Lid for a tape drive 146 wide and 214 long (mm). Datum: its rear left upper corner; x right, y forward, depths from the top face.

- M2.5 bosses, 2.8 deep, at (4.7, 11.7), (4.7, 135), (141.3, 31.7) and (141.3, 97.5). No screw may stand proud.
- Parts inside reach up to 1.0 deep, but only to 1.4 deep between y 175 and 210.
- The lower cover's side walls end 6.6 deep. On the right, tabs rise from them to 4.9 deep at y 28.5 to 36.5, 94.5 to 103.5 and 106 to the front. Parts of the last tab go higher: to 1.2 deep at y 109.5 to 122.5 and 190.5 to 203.5, and to 1.9 deep at y 132 to 162. On the left, one tab rises to 1.2 deep at y 190.5 to 203.5.
- The cartridge's mouth is at the front, so the lid has no support there.

It closes the cooling duct. 20,000 a year.

With parts 1.0 mm below the top face, the sheet must be thin: 0.6 mm galvanised steel, which leaves 0.4 mm inside. It is blanked, formed in one stroke, then trimmed and pierced from the side.

Each screw sits in a well 2.2 mm deep, so a 2.1 mm pan head stays below the surface and the well's floor rests on the boss. The bosses are less than 5 mm from the sides, where a well would pull the flange in as it is drawn. An 0.8 mm slit, cut in the blank, parts well and flange, and the flange runs past at full height.

The flanges reach 6.4 mm down. Their notches follow the lower cover's tabs with a 0.5 mm gap, and the highest ones cut through the bend. Two ribs, 0.5 mm deep and 105.4 mm long, stiffen the unsupported edge over the mouth. The right flange also has a slit tongue and an unfilled notch at the rear.

CAD program (CadQuery, mm):

```python
"""Top cover. The brief's datum, the rear left upper corner, lies at (0, 24, 42.4) here; z points up."""

from math import radians, tan
import cadquery as cq

DRIVE_W, DRIVE_H, DRIVE_Y, DRIVE_Z = 146, 41.3, (24, 238), 1.1
TOP = DRIVE_Z + DRIVE_H
COVER_T = 0.6
COVER_BEND = 1.2
COVER_SEAM = 36
RECESS, WELL_D, WELL_BLEND, CORNER_WELL = 2.2, 7, 1, (8.5, 40)  # the well in the rear corner reaches to this x and y
SLIT = 0.8  # parts each well from the flange, which runs on past it at full height
COVER_SCREWS = [(4.7, 35.7), (4.7, 159), (141.3, 55.7), (141.3, 121.5)]
COVER_RIBS, COVER_LANCES = (219, 229.5), [(4.5, 205), (24.5, 205)]  # each lance is a dent and a window
COVER_TABS = [(133, 147), (214, 228)]
SEAM_NOTCHES, NOTCH_TOP = [(23, 30), (52, 61), (118, 128), (129.5, 239)], 38  # in the right flange; the bottom cover fills all but the first
LONG_NOTCH, FLANGE_TONGUE = [(189, NOTCH_TOP), (186, 41), (156, 41), (153, NOTCH_TOP)], ((81.5, 87.5), (38.2, 41), 0.8)  # (y, y), (z, z), slit; the tongue stays in the flange's plane
CART_W = 105.4
SUPPLY = (85, 183)


def about(middle, size):
    return middle - size / 2, middle + size / 2


def block(xs, ys, zs):
    return (
        cq.Workplane("XY")
        .box(xs[1] - xs[0], ys[1] - ys[0], zs[1] - zs[0], centered=False)
        .translate((xs[0], ys[0], zs[0]))
    )


def rounded_rects(places, width, height, radius):
    return cq.Sketch().push(places).rect(width, height).reset().vertices().fillet(radius)


def corners(us, vs):
    return [(us[0], vs[0]), (us[1], vs[0]), (us[1], vs[1]), (us[0], vs[1])]


def well_edges(z):
    """Selects the edges of the wells at this height, without the roof's own border."""
    return cq.selectors.BoxSelector((-19, 1, z - 0.05), (DRIVE_W + 19, DRIVE_Y[1] + 2, z + 0.05))


def cover_form(inset):
    """The room under the top cover's outer face (0) or inner face (its thickness), before the rim is trimmed."""
    top, wider, ys = TOP - inset, 2 * inset * tan(radians(22.5)), (DRIVE_Y[0] - 3, DRIVE_Y[1] + 3)

    floor = cq.Workplane("XY", origin=(0, 0, top - RECESS))
    corner_well = floor.placeSketch(
        rounded_rects(
            [(0, DRIVE_Y[0])],
            2 * CORNER_WELL[0] + wider,
            2 * (CORNER_WELL[1] - DRIVE_Y[0]) + wider,
            1.5 + wider / 2,
        )
    ).extrude(RECESS, taper=-45)
    side_wells = (
        floor.pushPoints([(x + (4 if x > DRIVE_W / 2 else -4), y) for x, y in COVER_SCREWS[1:]])
        .slot2D(8 + WELL_D + wider, WELL_D + wider)
        .extrude(RECESS, taper=-45)
    )
    roof = (
        block((-20, DRIVE_W + 20), (0, ys[1]), (COVER_SEAM - 3, top))
        .cut(corner_well)
        .cut(side_wells)
        .edges(well_edges(top))
        .fillet(WELL_BLEND + COVER_T - inset)
        .edges(well_edges(top - RECESS))
        .fillet(WELL_BLEND + inset)
    )
    for xs in ((-20, COVER_BEND), (DRIVE_W - COVER_BEND, DRIVE_W + 20)):  # the wells end where the bends begin
        roof = roof.union(block(xs, (0, ys[1]), (COVER_SEAM - 3, top)))

    dents = cq.Workplane("XY", origin=(0, 0, top - 0.5))
    ribs = (
        dents.pushPoints([(SUPPLY[0] + 2, y) for y in COVER_RIBS])
        .slot2D(CART_W + wider, 3 + wider)
        .extrude(0.5, taper=-45)
    )
    lances = dents.placeSketch(
        rounded_rects(COVER_LANCES, 3 + wider, 4 + wider, 0.5 + wider / 2)
    ).extrude(0.5, taper=-45)
    return (
        block((inset, DRIVE_W - inset), ys, (COVER_SEAM - 3, top))
        .edges("|Y and >Z")
        .fillet(COVER_BEND - inset)
        .intersect(roof)
        .cut(ribs)
        .cut(lances)
    )


def tongue_slit():
    """Outline of the slit round the flange's tongue, whose root is below."""
    (y0, y1), (z0, z1), w = FLANGE_TONGUE
    return [(y0, z0), (y0 + w, z0), (y0 + w, z1 - w), (y1 - w, z1 - w), (y1 - w, z0), (y1, z0), (y1, z1), (y0, z1)]


COVER_HOLES = [(COVER_SCREWS, 2.9), ([(20, 72)], 5)]
COVER_WINDOWS = [((3.5, 8), about(y, 1.8)) for y in (26.8, 29.6)] + [(about(x, 4), (y - 5, y - 2)) for x, y in COVER_LANCES]  # (x, x), (y, y)
LEFT_SLIT, RIGHT_SLIT = (COVER_T, COVER_T + SLIT), (DRIVE_W - COVER_T - SLIT, DRIVE_W - COVER_T)
WELL_SLITS = [(LEFT_SLIT, (DRIVE_Y[0] - 1, CORNER_WELL[1] + RECESS + 1))] + [(RIGHT_SLIT if x > DRIVE_W / 2 else LEFT_SLIT, about(y, WELL_D + 2 * RECESS + 2)) for x, y in COVER_SCREWS[1:]]
LEFT_FLANGE, RIGHT_FLANGE = (-1, LEFT_SLIT[1]), (RIGHT_SLIT[0], DRIVE_W + 1)
SEAM_CUTS = [(RIGHT_FLANGE, corners(ys, (COVER_SEAM - 1, NOTCH_TOP))) for ys in SEAM_NOTCHES] + [(RIGHT_FLANGE, LONG_NOTCH)]  # (x, x), outline in y and z
TAB_CUTS = [(side, corners(ys, (COVER_SEAM - 1, TOP + 1))) for side, tabs in ((RIGHT_FLANGE, COVER_TABS), (LEFT_FLANGE, COVER_TABS[1:])) for ys in tabs]
TONGUE_CUT = (RIGHT_FLANGE, tongue_slit())

cover = (
    cover_form(0)
    .cut(cover_form(COVER_T))
    .intersect(block((0, DRIVE_W), DRIVE_Y, (COVER_SEAM, TOP)))
)
for places, d in COVER_HOLES:
    cover = cover.cut(cq.Workplane("XY").pushPoints(places).circle(d / 2).extrude(TOP + 1))
for xs, ys in COVER_WINDOWS + WELL_SLITS:
    cover = cover.cut(block(xs, ys, (COVER_SEAM, TOP)))
for (x0, x1), outline in SEAM_CUTS + TAB_CUTS + [TONGUE_CUT]:
    cover = cover.cut(
        cq.Workplane("YZ", origin=(x0, 0, 0)).polyline(outline).close().extrude(x1 - x0)
    )

result = cover
```
